The pilot of a racing quadcopter straps a battery of up to 110 g under its flat base plate, and something must lie between them that keeps the pack from sliding and from resting on hard edges. Measured from the plate's centre with the nose toward −y, the 15 mm strap comes through two slots, each 16 x 2 mm, at x ±5, centred on y −2; two hooks at x ±10.75 start at y −21, run forward from there and stand 1.9 mm below the plate. It is used outdoors, packs are changed after every heat, and 300 are needed a year.

Grip and cushioning both point to rubber. I cut the pad from solid EPDM sheet with an adhesive back, so it needs no fasteners that could touch the pack.

It is 4 mm thick. The hooks stand 1.9 mm below the plate, which leaves 2.1 mm before the pack would touch them. Solid rubber keeps that gap under a tight strap better than foam would.

The outline is 24 x 40 mm and stops 1 mm behind the hooks. A notch in each side, 17 mm long, leaves the strap slots open with 0.5 mm to spare. The neck between the notches is 7 mm wide and keeps the pad in one piece, so it goes on in one move. Rounded corners are less likely to peel when packs are changed.

CAD program (build123d, mm):

```python
"""Battery pad."""

from math import radians, sin, tan
from build123d import *

STACK_Y = -2
STRAP_SLOT, STRAP_SLOT_X = (16, 2), 5  # for a 15 wide battery strap
BATTERY_PAD_W, BATTERY_PAD_YS, BATTERY_PAD_T, BATTERY_PAD_R = 24, (-20, 20), 4, 3


def rounded(corners):
    """A face from its corners (x, y, radius)."""
    points, ends, edges = [Vector(x, y) for x, y, _ in corners], [], []
    for k, (_, _, radius) in enumerate(corners):
        here = points[k]
        back, on = (points[k - 1] - here).normalized(), (points[(k + 1) % len(points)] - here).normalized()
        half = radians(back.get_angle(on)) / 2
        reach = radius / tan(half)
        ends.append((here + back * reach, here + (back + on).normalized() * (radius / sin(half) - radius), here + on * reach))
    for k, (start, middle, end) in enumerate(ends):
        edges.append(Edge.make_line(ends[k - 1][2], start))
        if corners[k][2]:
            edges.append(Edge.make_three_point_arc(start, middle, end))
    face = Face(Wire(edges))
    return face if face.normal_at().Z > 0 else -face


def both_sides(half):
    return half + [(-x, y, r) for x, y, r in reversed(half)]


def battery_pad_outline():
    """Notched on each side for the strap."""
    x, floor, half = BATTERY_PAD_W / 2, STRAP_SLOT_X - STRAP_SLOT[1] / 2 - 0.5, STRAP_SLOT[0] / 2 + 0.5
    notch = [(x, STACK_Y - half, 1), (floor, STACK_Y - half, 1), (floor, STACK_Y + half, 1), (x, STACK_Y + half, 1)]
    return rounded(both_sides([(x, BATTERY_PAD_YS[0], BATTERY_PAD_R), *notch, (x, BATTERY_PAD_YS[1], BATTERY_PAD_R)]))


with BuildPart() as pad:
    extrude(battery_pad_outline(), BATTERY_PAD_T)

result = pad.part
```
